This is the upper link of a hanging SCARA robot, 150 a year. Datum: shoulder axis.

Above it, at the axis, is a neck with a 56 mm spigot 5 mm long, eight M6 threads on 71 mm and a 4 mm dowel. The elbow reducer hangs 315 mm away, its face 80 mm below the neck's: 78 mm boss standing 20 mm up, twelve M4 screws from below on 96 mm.

A 60 mm square motor on a stool, 78 mm wide, drives the reducer by a belt inside the arm. It stands 125 mm from the elbow toward the shoulder, moves 5 mm for tension, and goes in from above under a separate cover. Beside it runs a harness in clips 22 mm across, centred 51.5 mm off the centreline.

The floor also carries a harness stay on two M4 screws from below, 61 and 79 mm from the shoulder toward the elbow and 26 mm off the centreline, on the side away from the clips; a harness bracket on two M4 screws 22 mm apart, 53 mm from the elbow toward the shoulder; and an M4 earth screw on the centreline, 152 mm from the shoulder. To set the robot's zero, a 6 mm pin goes up through the link into the base, 60 mm beyond the shoulder, and another from the next arm into the floor, 60 mm from the elbow toward the shoulder. Both stand 45 mm off the centreline, on the same side as the stay: the right, seen from above and looking from the shoulder toward the elbow.

Tilt reaches 219 N m at the elbow and 425 N m at the shoulder. When folded, the next arm's cover passes 89 mm from the centreline.

A straight link with drive and harness inside is a tube, so I extrude it in 6063-T6, saw it to 460 mm and mill top and underside flat.

The section is 80 mm high and 131 mm wide, bellied to 139 mm. Inside, that clears the harness clips by about 2 mm; outside, the passing cover by about 20 mm. Top and floor are 8 mm thick, to hold pilots and threads; the sides need only 4.5 mm.

The neck's screws go up from inside, so an 84 mm window lies under them, closed by a hatch sunk in the floor. This is the most loaded section: 425 N m on about 28,000 mm³ gives 15 MPa.

At the elbow the top is open for 196 mm, 82 mm wide over pulley and motor. Between them it narrows to 64 mm, and the ledges carry a shelf for the harness plugs. Slots in the floor give the motor its 5 mm of travel. The ends are tapped M3 for caps.

CAD program (build123d, mm):

```python
"""Inner arm."""

import math
from collections import namedtuple
from build123d import *

PITCH = {3: 0.5, 4: 0.7, 5: 0.8, 6: 1.0}
CLEARANCE = {3: 3.4, 4: 4.5, 5: 5.5, 6: 6.6}
COUNTERBORE = {3: 6.5, 4: 7.5, 5: 10}
THREAD_DEPTH = {3: 9, 4: 12, 5: 14, 6: 15}
LEAD_IN = 0.5
WASHER_ROOM, WASHER_SINK = 9.5, 3.2  # sinks an M4 button head with its washer
EARTH_PAD, EARTH_SINK = 11, 0.3  # bare spot faces, masked from the paint
SLOT_TRAVEL = 5  # belt tensioning
DOWEL_D = 4
UP, DOWN = 1, -1
ON_FLOOR = (Align.CENTER, Align.CENTER, Align.MIN)
HANGING = (Align.CENTER, Align.CENTER, Align.MAX)
CENTRE = [(0, 0)]


def ring(diameter, count, start=0):
    """Points on a bolt circle."""
    turns = [math.radians(start + 360 * k / count) for k in range(count)]
    return [(diameter / 2 * math.cos(t), diameter / 2 * math.sin(t)) for t in turns]


def corners(length, width):
    """The corners of a centred rectangle."""
    return [(i * length / 2, j * width / 2) for i, j in ((1, 1), (-1, 1), (-1, -1), (1, -1))]


def shifted(points, x, y=0):
    return [(u + x, v + y) for u, v in points]


REACH, INNER_LINK = 700, 315
ZERO_PIN = 6
ZERO_AT = (60, 45)
BELT_PITCH = 5
PULLEY_FLANGE = 4
STOCK_FLANGE = 1.5
STOCK_HUB = 8


class Belt(namedtuple("Belt", "driver driven length width")):
    @property
    def centres(self):
        """The centre distance at which this stock length is taut."""
        free = self.length - (self.driver + self.driven) * BELT_PITCH / 2
        step = (self.driven - self.driver) * BELT_PITCH / math.pi
        return round((free + math.sqrt(free**2 - 2 * step**2)) / 4, 1)

    @property
    def face(self):
        return self.width + 2


ELBOW_BELT = Belt(28, 32, 400, 9)
Motor = namedtuple("Motor", "square pilot bolt_circle screw flange shaft shaft_length key key_top length")
SMALL_MOTOR = Motor(60, 50, 70, 5, 7.5, 14, 30, 5, 9, 92)  # 400 W, 60 mm servo flange


def motor_reach(motor, belt, hub_out=False):
    """From a motor's flange to the middle of its belt; the pulley's hub faces the motor, or is turned out."""
    return motor.shaft_length - belt.face / 2 - STOCK_FLANGE - (STOCK_HUB + 0.5 if hub_out else 1)


Reducer = namedtuple("Reducer", "flange flange_h ring ring_h output lip lip_h drop boss boss_h pilot wave wave_z shaft bore")
ELBOW_REDUCER = Reducer(110, 3.5, 106, 19, 80, 80, 2, 22, 78, 20, 60, 60, -11.5, 38, 29)  # long size 25; half of it stands inside the arm
ELBOW_RING_BOLTS = ring(96, 12)
JOINT_CIRCLE = 71
ARM_PILOT = 56
RingPulley = namedtuple("RingPulley", "belt seat bore recess bolts screw level flange")
ELBOW_PULLEY = RingPulley(ELBOW_BELT, ELBOW_REDUCER.shaft, 28, 40.5, ring(33.5, 6), 3, 22, PULLEY_FLANGE)


def belt_level(pulley):
    return pulley.level + pulley.belt.face / 2


INNER_EARTH_AT = (-152, 0)
Stool = namedtuple("Stool", "motor length width channel top height foot bolts")
Clamp = namedtuple("Clamp", "bore reach")  # reach: from the bundle's middle to the screw
ELBOW_CLAMP = Clamp(16, 17)
CLAMP_WALL = 3


def clamp_height(clamp):
    """From the face that a clamp is screwed to, to the middle of its bundle."""
    return clamp.bore / 2 + CLAMP_WALL


CLAMP_FACE = clamp_height(ELBOW_CLAMP)
BRACKET_BOLTS = [(53, -11), (53, 11)]
STAY_X = -70
STAY_BOLTS = [(-15, -9), (-15, 9)]
STAY_PLACE = Pos(STAY_X, CLAMP_FACE, 0) * Rot(0, 0, -90)
NECK_BOLTS = ring(JOINT_CIRCLE, 8, 22.5)
NECK_DOWEL = [(JOINT_CIRCLE / 2, 0)]
Arm = namedtuple("Arm", "front back width belly height")
INNER_ARM = Arm(-380, 80, 131, 139, 80)
ARM_WALL, ARM_SIDE, ARM_INSIDE_CORNER, ARM_STOCK = 8, 4.5, 4, 0.5
ARM_CORNER = 2
CAP_INSET = (3.5, 4)
HATCH, HATCH_T, HATCH_CORNER, HATCH_PLAY, HATCH_WINDOW = 96, 3.04, 10, 0.5, 84
HATCH_BOLTS = corners(78, 78)
WINDOW_WIDTH, WINDOW_CORNER = 82, 8


def cap_bolts(arm):
    return shifted(corners(arm.width - 2 * CAP_INSET[0], arm.height - 2 * CAP_INSET[1]), 0, arm.height / 2)


ELBOW_X = -INNER_LINK
ELBOW_MOTOR_X = ELBOW_X + ELBOW_BELT.centres
ELBOW_MOTOR_Z = belt_level(ELBOW_PULLEY) + motor_reach(SMALL_MOTOR, ELBOW_BELT, hub_out=True)
ELBOW_STOOL = Stool(SMALL_MOTOR, 64, 78, 60, 8, ELBOW_MOTOR_Z - ARM_WALL, 0, corners(40, 69))
HUMP_X = -244
HUMP_BOLTS = corners(215, 60)
HUMP_WINDOW = 196
SHELF_X = -255
SHELF_FRONT = -27
SHELF_WIDTH = 60
SHELF_LEDGE = 23
SHELF_PLAY = 2
SHELF_BOLTS = shifted(corners(37, 76), -2.5)


def spots(points, z, way=UP):
    """Places on a level face that looks up or down."""
    return [Pos(x, y, z) * Rot(0 if way == UP else 180, 0, 0) for x, y in points]


def end_spots(points, x, way):
    """Places (y, z) on a face that looks along +x or -x."""
    return [Pos(x, y, z) * Rot(0, 90 * way, 0) for y, z in points]


def holes(places, diameter, depth):
    with Locations(*places):
        Cylinder(diameter / 2, depth, align=HANGING, mode=Mode.SUBTRACT)


def cones(places, diameter, depth, angle):
    with Locations(*[place * Pos(0, 0, -depth) for place in places]):
        Cone(0, diameter / 2, diameter / 2 / math.tan(math.radians(angle / 2)), align=HANGING, mode=Mode.SUBTRACT)


def counterbored(places, size, depth, sink=None):
    holes(places, CLEARANCE[size], depth)
    holes(places, COUNTERBORE[size], sink or size + 0.5)


def tapped(places, size):
    """Blind threads, drilled three pitches deeper."""
    core, drilled = size - PITCH[size], THREAD_DEPTH[size] + 3 * PITCH[size]
    holes(places, core, drilled)
    cones(places, core, drilled, 118)
    holes(places, size, THREAD_DEPTH[size])


def seat(place, diameter, depth):
    """A pilot bore with its lead-in."""
    holes([place], diameter, depth)
    with Locations(place):
        Cone(diameter / 2 - LEAD_IN, diameter / 2 + LEAD_IN, 2 * LEAD_IN, align=HANGING, mode=Mode.SUBTRACT)


def rounded(length, width, radius, x=0, y=0, z=0):
    with BuildSketch(Plane.XY.offset(z)) as outline:
        with Locations((x, y)):
            RectangleRounded(length, width, radius) if radius else Rectangle(length, width)
    return outline.sketch


def slots(points, width, z=0, travel=SLOT_TRAVEL):
    with BuildSketch(Plane.XY.offset(z)) as outline:
        with Locations(*points):
            SlotCenterToCenter(travel, width)
    return outline.sketch


def barrel(arm, side, flat, radius):
    """An arm's bellied outline, drawn in by side at the flanks and by flat above and below."""
    bulge = (arm.belly - arm.width) / 2
    flank = (arm.height**2 / 4 + bulge**2) / (2 * bulge)
    middle, belly = arm.height / 2, arm.belly / 2 - side
    edge = arm.belly / 2 - flank + math.sqrt((flank - side) ** 2 - (middle - flat) ** 2)
    with BuildSketch() as outline:
        with BuildLine():
            for way in (1, -1):
                ThreePointArc((way * edge, flat), (way * belly, middle), (way * edge, arm.height - flat))
            for z in (flat, arm.height - flat):
                Line((-edge, z), (edge, z))
        make_face()
        fillet(outline.vertices(), radius)
    return outline.sketch


def arm_profile(arm):
    """The extruded section, with stock on its top and underside."""
    outside, inside = barrel(arm, 0, -ARM_STOCK, ARM_CORNER), barrel(arm, ARM_SIDE, ARM_WALL, ARM_INSIDE_CORNER)
    with BuildSketch() as profile:
        add(outside)
        add(inside, mode=Mode.SUBTRACT)
    return profile.sketch


def hatch_recess():
    return rounded(HATCH + 2 * HATCH_PLAY, HATCH + 2 * HATCH_PLAY, HATCH_CORNER + HATCH_PLAY)


def plan_of(frame, points):
    """Points of a placed piece, seen from above in its arm."""
    return [tuple((frame * Pos(*point)).position)[:2] for point in points]


STAY_SCREWS = plan_of(STAY_PLACE, STAY_BOLTS)


def arm_tube(arm, bolts, screw, dowel):
    """What both arms share: the faced tube, the threads for its caps, the joint it hangs from, the hatch under that and the stay beside it."""
    profile = Plane.YZ.offset(arm.front) * arm_profile(arm)
    with BuildPart() as tube:
        extrude(profile, arm.back - arm.front, dir=(1, 0, 0))
        Box(2 * REACH, 2 * arm.belly, arm.height, align=ON_FLOOR, mode=Mode.INTERSECT)
        tapped(end_spots(cap_bolts(arm), arm.front, -1) + end_spots(cap_bolts(arm), arm.back, 1), 3)
        seat(Pos(0, 0, arm.height), ARM_PILOT, ARM_WALL)
        holes(spots(bolts, arm.height), CLEARANCE[screw], ARM_WALL)
        holes(spots(dowel, arm.height), DOWEL_D, ARM_WALL)
        extrude(hatch_recess(), HATCH_T, mode=Mode.SUBTRACT)
        holes(spots(CENTRE, ARM_WALL), HATCH_WINDOW, ARM_WALL)
        holes(spots(HATCH_BOLTS, ARM_WALL), 3, ARM_WALL)
        counterbored(spots(STAY_SCREWS, 0, DOWN), 4, ARM_WALL)
        holes(spots([ZERO_AT], arm.height), ZERO_PIN, ARM_WALL)
        holes(spots([ZERO_AT], ARM_WALL), CLEARANCE[ZERO_PIN], ARM_WALL)
    return tube.part


def hump_windows():
    """Over the pulley, over the motor, and between them a narrower one, whose ledges carry the connector shelf."""
    front, back = HUMP_X - HUMP_WINDOW / 2, HUMP_X + HUMP_WINDOW / 2
    spans = (front, SHELF_X + SHELF_FRONT - 1, WINDOW_WIDTH), (SHELF_X + SHELF_LEDGE, back, WINDOW_WIDTH), (ELBOW_X, ELBOW_MOTOR_X, SHELF_WIDTH + 2 * SHELF_PLAY)
    return [rounded(end - start, width, WINDOW_CORNER, (start + end) / 2, z=INNER_ARM.height) for start, end, width in spans]


INNER_FLOOR_M4 = shifted(ELBOW_RING_BOLTS + BRACKET_BOLTS, ELBOW_X) + [INNER_EARTH_AT]
INNER_STOOL_SLOTS = shifted(ELBOW_STOOL.bolts, ELBOW_MOTOR_X)

tube = arm_tube(INNER_ARM, NECK_BOLTS, 6, NECK_DOWEL)
with BuildPart() as arm:
    add(tube)
    for window in hump_windows():
        extrude(window, -ARM_WALL, mode=Mode.SUBTRACT)
    holes(spots(shifted(SHELF_BOLTS, SHELF_X), INNER_ARM.height), 4, ARM_WALL)
    holes(spots(shifted(HUMP_BOLTS, HUMP_X), INNER_ARM.height), 3, ARM_WALL)
    seat(spots([(ELBOW_X, 0)], 0, DOWN)[0], ELBOW_REDUCER.boss, ARM_WALL)
    holes(spots(INNER_FLOOR_M4, ARM_WALL), 4, ARM_WALL)
    holes(spots([INNER_EARTH_AT], ARM_WALL), EARTH_PAD, EARTH_SINK)
    holes(spots(shifted([ZERO_AT], ELBOW_X), ARM_WALL), ZERO_PIN, ARM_WALL)
    extrude(slots(INNER_STOOL_SLOTS, CLEARANCE[4]), ARM_WALL, mode=Mode.SUBTRACT)
    extrude(slots(INNER_STOOL_SLOTS, WASHER_ROOM), WASHER_SINK, mode=Mode.SUBTRACT)

result = arm.part
```
